- Lower half of a drone's folding arm; it closes the arm and houses the gears. One piece for all four corners, 200,000 a year; a hand may load the rotor's end with 15 N.
- Datum: pivot axis, x to the rotor, z from the ground.
- Upper half: meets at z 27; half width 8.9 at x 3 and 6.4 at x 43.5; round pod of 11 radius at the rotor, x 43.5. Its boss for the screw at x 15 is 3.8 across and reaches down to z 25.1.
- Pivot: fixed 9 mm spigot; the mount's floor is at z 22.4. Its side wall, inner face 8.3 off the axis, ends at x 3 and stops the open arm.
- Detent: plunger 5.4 wide with 1 mm ears at x 10.1 to 11.1, sliding 0.35 in and 0.8 out; a spring pushes from x 11.9 with about 8 N.
- Drive carrier: 10.95 radius, with a motor socket of 5.2 radius at x 37.05; underside z 20.2, to be clamped. The gear below it is 11.2 across.
- Lens: 11 radius, rim at z 16.3, with two lamp wires rising from it.
- Screws from below: (15, 0), and (43.5, ±8.4) through the lens.

The gears reach well below the arm, so the cover is a shallow tray, 4.5 mm deep, that drops into a round cup at the rotor, with a bulge for the motor's socket. It is moulded in ABS with 1.1 mm walls, and everything draws vertically.

At the pivot a 9.2 mm bore gives 0.2 mm of play. The knuckle, 7.2 in radius, turns inside the mount's wall. The shoulder, 8.9 to each side, is wider than the wall's inner face and so meets its end as the open stop.

Two guides, 5.7 mm apart, lead the plunger. They end at x 9.75, where the ears stop it after 0.35 mm. A cross wall at x 11.9 takes the spring.

The cup's floor is open, 19.6 mm across, for the light, and the ring that remains carries the lens. Two lugs rise to z 20.2, so the pod screws clamp lens, cover and carrier in one stack. Fences beside the gear keep the lamp wires out of its teeth.

The part in CadQuery (millimetres):

```python
"""Arm cover."""

import cadquery as cq
from math import radians, tan

DRAFT = 0.75
CLEAR_D = 1.9
BOSS_D = 3.8
WELL_D = 3.6
SPIGOT_D = 9
SPIGOT_PLAY = 0.2
PLUNGER_TRAVEL = (-0.35, 0.8)
PLUNGER_HALF = 2.7
PLUNGER_EAR = 1
SPRING_SEAT = 11.9
PLUNGER_END = SPRING_SEAT - PLUNGER_TRAVEL[1]
ARM_LENGTH, ARM_WALL = 43.5, 1.1
ARM_LOW = 22.5
ARM_SEAM = 27
ARM_BEVEL = 0.8
KNUCKLE_R, SHOULDER, ARM_ROOT, ARM_NECK = 7.2, 3, 8.9, 6.4  # half widths at the shoulder and at the rotor axis
CUP_R = 12.3
CUP_BOTTOM = 16.3
ARM_SCREW_X = 15
ARM_SCREW_SEAT = 24.1
POD_SCREW_Y = 8.4
FENCE = [(-0.4, 6.3), (-11.3, 2.9), (-11, 3.95), (-0.7, 7.25)]  # keeps the LED wires from the gears
MODULE = 0.3
PINION_TEETH = 7
GEAR_TEETH = 36
CENTRES = MODULE * (PINION_TEETH + GEAR_TEETH) / 2
MOTOR_D = 8.5
CARRIER_LOW = 20.2
LEAD_IN = 0.3


def peg(d, tip, root, at=(0, 0), draft=DRAFT):
    """A boss or core pin, d across at its tip, that grows toward its root."""
    height = abs(root - tip)
    way = cq.Vector(0, 0, 1 if root > tip else -1)
    return cq.Solid.makeCone(d / 2, d / 2 + height * tan(radians(draft)), height, cq.Vector(at[0], at[1], tip), way)


def seat(d, mouth, depth):
    """A plain bore with a lead-in at its mouth; depth is signed."""
    way = 1 if depth > 0 else -1
    profile = [(0, mouth), (d / 2 + 0.6 * LEAD_IN, mouth), (d / 2, mouth + LEAD_IN * way), (d / 2, mouth + depth), (0, mouth + depth)]
    return cq.Workplane("XZ").polyline(profile).close().revolve(360, (0, 0, 0), (0, 1, 0))


def grown(points, by):
    """A polygon's corners, with every side moved outward."""
    turn = 1 if sum(a[0] * b[1] - a[1] * b[0] for a, b in zip(points, points[1:] + points[:1])) > 0 else -1
    out = []
    for a, b, c in zip(points[-1:] + points[:-1], points, points[1:] + points[:1]):
        m = cq.Vector(b[1] - a[1], a[0] - b[0], 0).normalized() * turn
        n = cq.Vector(c[1] - b[1], b[0] - c[0], 0).normalized() * turn
        p = cq.Vector(b[0], b[1], 0) + (m + n) * (by / (1 + m.dot(n)))
        out.append((p.x, p.y))
    return out


def lofted(plans):
    """A straight-sided solid through (outline, height) levels."""
    wires = [cq.Wire.makePolygon([cq.Vector(x, y, z) for x, y in plan], close=True) for plan, z in plans]
    return cq.Workplane(obj=cq.Solid.makeLoft(wires, True))


def rib(points, tip, root, draft=DRAFT):
    """A rib or pocket with this outline at its tip, that grows toward its root."""
    wide = grown(points, abs(root - tip) * tan(radians(draft)))
    return lofted([(points, tip), (wide, root)])


def rect(x0, x1, y0, y1):
    return [(x0, y0), (x1, y0), (x1, y1), (x0, y1)]


ROTOR, MOTOR = (ARM_LENGTH, 0), (ARM_LENGTH - CENTRES, 0)
POD_SCREWS = [(ARM_LENGTH, POD_SCREW_Y), (ARM_LENGTH, -POD_SCREW_Y)]


def beam(inset, z0, z1, bevel=0.0):
    """Knuckle and beam, widest at z0; the beam's long edges at z1 may be bevelled."""
    lean = abs(z1 - z0) * tan(radians(1))
    levels = [(z0, 0, 0), *([(z1 + bevel, lean, 0)] if bevel else []), (z1, lean, bevel)]
    plans = []
    for z, by, b in levels:
        outline = [(SHOULDER, b - ARM_ROOT), (ARM_LENGTH, b - ARM_NECK), (ARM_LENGTH, ARM_NECK - b), (SHOULDER, ARM_ROOT - b)]
        plans.append((grown(outline, -inset - by), z))
    return lofted(plans).union(peg(2 * (KNUCKLE_R - inset), z0, z1, draft=-1))


def arm_cover_room():
    floor = CUP_BOTTOM + ARM_WALL
    return (
        beam(ARM_WALL, ARM_SEAM + 1, ARM_LOW + ARM_WALL)
        .union(peg(2 * (CUP_R - ARM_WALL), ARM_SEAM + 1, floor, ROTOR, -DRAFT))
        .union(peg(MOTOR_D + 2.3, CARRIER_LOW - 0.2, ARM_SEAM + 1, MOTOR))
    )


def make_arm_cover():
    floor = ARM_LOW + ARM_WALL
    cover = (
        beam(0, ARM_SEAM, ARM_LOW, ARM_BEVEL)
        .union(peg(2 * CUP_R, ARM_SEAM, CUP_BOTTOM, ROTOR, -1))
        .union(peg(MOTOR_D + 4.2, CARRIER_LOW - 1.2, ARM_LOW + 0.5, MOTOR))  # bulge under the arm for the motor's socket
        .cut(arm_cover_room())
        .cut(cq.Workplane("XY", origin=(ARM_LENGTH, 0, CUP_BOTTOM)).circle(9.8).extrude(ARM_WALL))
    )

    # lugs under the carrier, fences for the LED wires, the well of the arm's screw, the plunger's guides and its spring's seat
    cup = cq.Workplane("XY", origin=(ARM_LENGTH, 0, 0)).circle(CUP_R - 0.6).extrude(ARM_SEAM)
    guide, ear = PLUNGER_HALF + 0.15, PLUNGER_END - PLUNGER_EAR
    for s in (1, -1):
        lug = (
            cq.Workplane("XY", origin=(ARM_LENGTH, s * (POD_SCREW_Y + 1.4), CUP_BOTTOM))
            .slot2D(7 + 2 * 0.05, 4.2 + 2 * 0.05, 90)
            .workplane(offset=CARRIER_LOW - CUP_BOTTOM)
            .slot2D(7, 4.2, 90)
            .loft(ruled=True)
        )
        cover = cover.union(lug.intersect(cup))
    for s in (1, -1):
        cover = cover.union(rib([(ARM_LENGTH + x, s * y) for x, y in FENCE], CARRIER_LOW - 0.6, CUP_BOTTOM, 0.6))
    cover = cover.union(peg(WELL_D + 2.2, ARM_SCREW_SEAT + 1.8, ARM_LOW + 0.5, (ARM_SCREW_X, 0)))
    for s in (1, -1):
        outline = rect(4.9, ear + PLUNGER_TRAVEL[0], *sorted((s * guide, s * (guide + ARM_WALL))))
        cover = cover.union(rib(outline, ARM_SEAM, floor - 0.3, 0.6))
    spring_seat = rect(SPRING_SEAT, SPRING_SEAT + 1.05, -PLUNGER_HALF - PLUNGER_EAR, PLUNGER_HALF + PLUNGER_EAR)
    cover = cover.union(rib(spring_seat, ARM_SEAM - 0.2, floor - 0.3, 0.6))

    screw_holes = (
        cq.Workplane("XY", origin=(0, 0, CUP_BOTTOM))
        .pushPoints([*POD_SCREWS, (ARM_SCREW_X, 0)])
        .circle(CLEAR_D / 2)
        .extrude(ARM_SEAM - CUP_BOTTOM)
    )
    return (
        cover.cut(peg(WELL_D, ARM_SCREW_SEAT, ARM_LOW - 1, (ARM_SCREW_X, 0)))
        .cut(peg(BOSS_D + 0.1, ARM_SCREW_SEAT + 1, ARM_SEAM, (ARM_SCREW_X, 0)))
        .cut(seat(SPIGOT_D + SPIGOT_PLAY, ARM_LOW, ARM_WALL))
        .cut(screw_holes)
    )


result = make_arm_cover()
```
